The dose wheel of a manual dispenser needs a bearing that also adjusts it. After assembly, someone weighs doses and turns this bearing from the back of the handle. That must shift the wheel by at least 0.25 mm up or down, half a tooth of the dosing rack. The setting must then stay, yet allow a later correction.

Depths are in mm, rearward from the wheel's back face.

- Wheel: axle 6.5 long, 4.0 across at its root and 3.86 at its end. The bearing also supports the wheel's back face.
- Handle: a round seat from a shoulder at 3.2, where it is 7.9 across, to the open back at 9.8, where its 0.6° draft has widened it to 8.04. In front of the shoulder the hole is 7.15 across. The seat's axis lies 0.35 to one side of the wheel's nominal axis.
- A chart covers the seat at 9.8.

The axle carries about 5 N sideways. Use is at 15 to 40 °C, 20,000 pieces a year.

One piece can be both bearing and adjuster if its bore is off centre. I put the bore 0.35 mm from the axis of the outside, to match the seat. A turn of 46° then moves the wheel 0.35 × sin 46° = 0.25 mm up or down, and only 0.1 mm sideways.

It is injection moulded in PC-ABS. A plain press fit would depend on two moulded diameters, so the 7.7 mm body carries six pointed ribs, 0.15 mm high. They measure 8.0 mm across at the shoulder, 0.1 mm more than the seat, widen rearward with the same draft, and crush to fit. Their grip holds the setting but still gives way to a screwdriver.

A 6.3 mm nose passes through the front hole and supports the wheel. The bore is blind and leaves the axle about 0.1 mm of play. Behind it, 1 mm of material separates it from a 5 × 1 mm screwdriver slot. The back ends 0.2 mm short of the chart.

The part in build123d (millimetres):

```python
"""Calibration bush. The wheel's bearing. Its bore is off centre: turned from the back, it moves the wheel up or down. Its crush ribs keep it so.
The origin is on the bore's axis, 7 mm behind the wheel's back face; y runs rearward and z up."""

from math import radians, sqrt, tan
from build123d import *

DRAFT = 0.6
WALL = 1.8
SEAM = -9
CHART_Y = 2.8
WHEEL_T = 4
AXLE_D = 4
BUSH_D = 8
BUSH_NOSE_D = 6.3
BUSH_SEAT = -3.8
THROW = 0.35
CRUSH_RIBS = 6
CRUSH_H = 0.15
SLOPE = tan(radians(DRAFT))
WHEEL_BACK = SEAM + WHEEL_T / 2
HEAD_BACK = CHART_Y - WALL


def level(y):
    """The plane at y, with x across and z up; it looks toward the front."""
    return Plane.XZ.offset(-y)


def rib(x0, x1, z0, z1, top, root):
    """A drafted bar along y, of that size at y = top. Subtracted, it is a pocket with its floor there."""
    face = level(top) * Pos((x0 + x1) / 2, (z0 + z1) / 2) * Face.make_rect(x1 - x0, z1 - z0)
    return Solid.extrude_taper(face, (0, root - top, 0), -DRAFT)


def post(x, z, d, top, root):
    """The same, but round."""
    return Solid.make_cone(d / 2, d / 2 + abs(root - top) * SLOPE, abs(root - top), Plane((x, top, z), z_dir=(0, root - top, 0)))


back, corner = HEAD_BACK + 1.6, BUSH_D / 2 / sqrt(2)
crush_rib = rib(corner - 0.8, corner, corner - 0.8, corner, BUSH_SEAT, back).rotate(Axis.Y, -45)
with BuildPart() as bush:
    add([Pos(THROW, 0) * crush_rib.rotate(Axis.Y, 360 * k / CRUSH_RIBS) for k in range(CRUSH_RIBS)])
    add(post(THROW, 0, BUSH_D, BUSH_SEAT, back), mode=Mode.INTERSECT)
    add([post(THROW, 0, BUSH_D - 2 * CRUSH_H, BUSH_SEAT, back), post(0, 0, BUSH_NOSE_D, WHEEL_BACK, BUSH_SEAT)])
    add([post(0, 0, AXLE_D - 0.05, 0, WHEEL_BACK), rib(THROW - 2.5, THROW + 2.5, -0.5, 0.5, HEAD_BACK, CHART_Y)], mode=Mode.SUBTRACT)

result = bush.part
```
